- The main pivot of a robot digit; a worm wheel and the first phalanx turn on it independently.
- Datum: middle of the axle.
- Held in 6 mm H7 bores in two aluminium cheeks, from 20.3 to 25 mm either side of the middle. It is pushed in from one side during assembly.
- The wheel runs on two 6 mm bore sintered bushes, each 6 mm long, centred 5.2 mm either side.
- Two bronze bushes, 6 mm bore, fill the space between wheel and cheeks.
- Must be held endwise at both cheeks, and come out for repair.
- Worst load, with the digit closed to 60°: the wheel presses across it with 960 N, shared by its two bushes. The phalanx presses with 340 N close to the cheeks, largely the other way.
- Slow swinging motion, greased, indoors.
- 90 a year.

Bending sizes the steel, since the bores fix the diameter. Half the wheel's load acts 17.5 mm from the middle of a cheek: 480 × 17.5 = 8.4 N m, which gives about 400 MPa in a 6 mm pin. Soft stainless would yield. I use 420, hardened and tempered to 34 HRC, which also gives the bronze a hard surface to run on.

The pin is ground to 5.96 mm, so it slides through bores and bushes with 0.04 mm of play. Its length is 50 mm, flush with the cheeks' outer faces. An M3 thread in each end, 6.5 mm deep, takes a screw and washer that hold it endwise. No groove weakens it, and either screw can come out first.

The threads end near the cheeks, where there is little bending. Both rims have a 0.3 mm chamfer, so the pin finds each bush as it is pushed through. It is sawn, turned and tapped before hardening and grinding.

CAD program (CadQuery, mm):

```python
"""Base axle."""

import cadquery as cq

PITCH = {1.6: 0.35, 2: 0.4, 2.5: 0.45, 3: 0.5, 4: 0.7}
PLAY = 0.04
LEAD_IN = 0.3
HOUSING_W = 50
AXLE_D = 6


def turned(profile):
    """The solid that a list of (radius, z) gives about z."""
    return cq.Workplane("XZ").polyline(profile).close().revolve(360, (0, 0, 0), (0, 1, 0))


def tap_drill_depth(d, depth):
    return depth + 2.5 * PITCH[d]


def tapped(d, depth):
    """A blind tapped hole that goes down from z = 0, with the tap drill's end below it."""
    core, end = (d - PITCH[d]) / 2, tap_drill_depth(d, depth)
    return turned([(0, 0), (d / 2, 0), (d / 2, -depth), (core, -depth), (core, -end), (0, -end - 0.6 * core)])


PIN_THREAD = {3: 6.5, 2.5: 4.8}


def pin_profile(d, length):
    r = (d - PLAY) / 2
    return [(r - LEAD_IN, -length / 2), (r, LEAD_IN - length / 2), (r, length / 2 - LEAD_IN), (r - LEAD_IN, length / 2)]


d = AXLE_D
length = HOUSING_W
thread = 3

hole = tapped(thread, PIN_THREAD[thread]).translate((0, 0, length / 2))

pin = (
    turned([(0, -length / 2), *pin_profile(d, length), (0, length / 2)])
    .cut(hole)
    .cut(hole.mirror("XY"))
)

result = pin
```
